- Keeps dog hair and paws off two open motor encoders under a home rover.
- Datum: centre line; y aft from the cover's front edge; z from the floor.
- Chassis plate above: underside z 47; M3 threads at (±19.5, 163).
- Motors in line along x at y 136.5, z 34: cans 24.4 across come in from both sides. The encoders lie between x ±8, radius 11.5, with plugs reaching aft to y 151.
- Leads run aft and go up at (±7.5, 175) through grommets whose lips are 11 across.
- The plate's tail edge is at y 185.
- Rug edges of 3 mm pass beneath; no load but a paw's touch.
- It comes off whenever a motor is changed. 10 a year.

This is a trough that hangs from the plate. Its curved floor, open top and side openings suit powder printing in PA12, floor down, dyed black. Walls of 1.6 mm are enough for a touch.

The inside is 26.4 mm wide because of the grommets: their lips reach x ±13.0, which leaves 0.2 a side. At the rear they end at y 180.5 and the inner wall stands at 181.0. In front of the encoders the floor curves round the axle at R14.8 outside, 1.7 mm clear of them inside, and its lowest point is 19.2 mm above the floor. From there it rises toward the tail.

Slots 25.4 mm wide, open at the top, pass the motor cans with 0.5 mm a side, so the guard drops straight down with the motors in place. Above the axle, though, the round cans curve away from the straight slots. That leaves four corners under the plate, each wide enough for a 5 mm ball, so the guard alone would keep paws out but not dog hair. Walls that filled them would catch on the cans on the way down. Four triangular wedges of soft foam fill them instead, 10 mm along both short sides and 5 thick, stuck to the plate's underside in line with the guard's side walls: centred on x ±14, with their upright sides at y 123.8 and 149.2. The cans press 1.1 mm into their slopes, which leaves slits of 1.1 mm at most round the cans. There they let both the guard and the motors drop out. Two ears, 2.4 thick, take the screws.

So each rover takes one printed guard and four wedges, 40 wedges a year. They are cut from 5 mm foam sheet and stuck up by a short edge with contact adhesive before the motors go in, with the guard screwed on as a gauge. The model draws the wedges in place as pieces of their own, and its result is the guard alone, for the printer.

The model, in CadQuery:

```python
"""Encoder guard. A trough under the chassis plate, round both encoders and their leads, with four foam wedges over the motors' cans."""

import cadquery as cq

M3_CLEAR = 3.4
AXLE_Y, AXLE_Z = 136.5, 34
CAN_D = 24.4
GUARD_HALF, GUARD_R, GUARD_T, GUARD_END, GUARD_HEEL = 14.8, 14.8, 1.6, 182.6, 28  # keeps hair and paws off the encoders
GUARD_SCREW, GUARD_EAR_T = (19.5, 163), 2.4
DECK, DECK_T = 50, 3
UNDER = DECK - DECK_T
BOSS_R = 4.2
SIDES = (1, -1)


def near(y, z):
    """Selects the edge whose middle is nearest to a point of the side view."""
    return cq.selectors.NearestToPointSelector((0, y, z))


GUARD_SCREWS = [(s * GUARD_SCREW[0], GUARD_SCREW[1]) for s in SIDES]


def trough(t):
    """The trough's solid form, set in by t."""
    front, back, low = AXLE_Y - GUARD_R + t, GUARD_END - t, AXLE_Z - GUARD_R + t
    return (
        cq.Workplane("YZ")
        .polyline([(front, UNDER), (front, low), (AXLE_Y + GUARD_R, low), (back, GUARD_HEEL + t), (back, UNDER)])
        .close()
        .extrude(GUARD_HALF - t, both=True)
        .edges(near(front, low))
        .fillet(GUARD_R - t)
        .edges(near(AXLE_Y + GUARD_R, low) + near(back, GUARD_HEEL + t))
        .fillet(6 - t)
    )


cans = (
    cq.Workplane("YZ")
    .center(AXLE_Y, UNDER)
    .slot2D(2 * (UNDER - AXLE_Z) + CAN_D + 1, CAN_D + 1, 90)  # round the motors' cans; foam wedges on the plate fill the corners above
    .extrude(GUARD_HALF, both=True)
)

ear_sketch = (
    cq.Sketch()
    .push([(0, GUARD_SCREW[1])])
    .slot(2 * GUARD_SCREW[0], 2 * BOSS_R)
    .rect(2 * (GUARD_HALF - GUARD_T), 2 * BOSS_R, mode="s")
    .reset()
    .push(GUARD_SCREWS)
    .circle(M3_CLEAR / 2, mode="s")
    .reset()
)
ears = cq.Workplane("XY", origin=(0, 0, UNDER)).placeSketch(ear_sketch).extrude(-GUARD_EAR_T)

guard = trough(0).cut(trough(GUARD_T)).cut(cans).union(ears)

result = guard  # the printed piece alone, without the foam
```
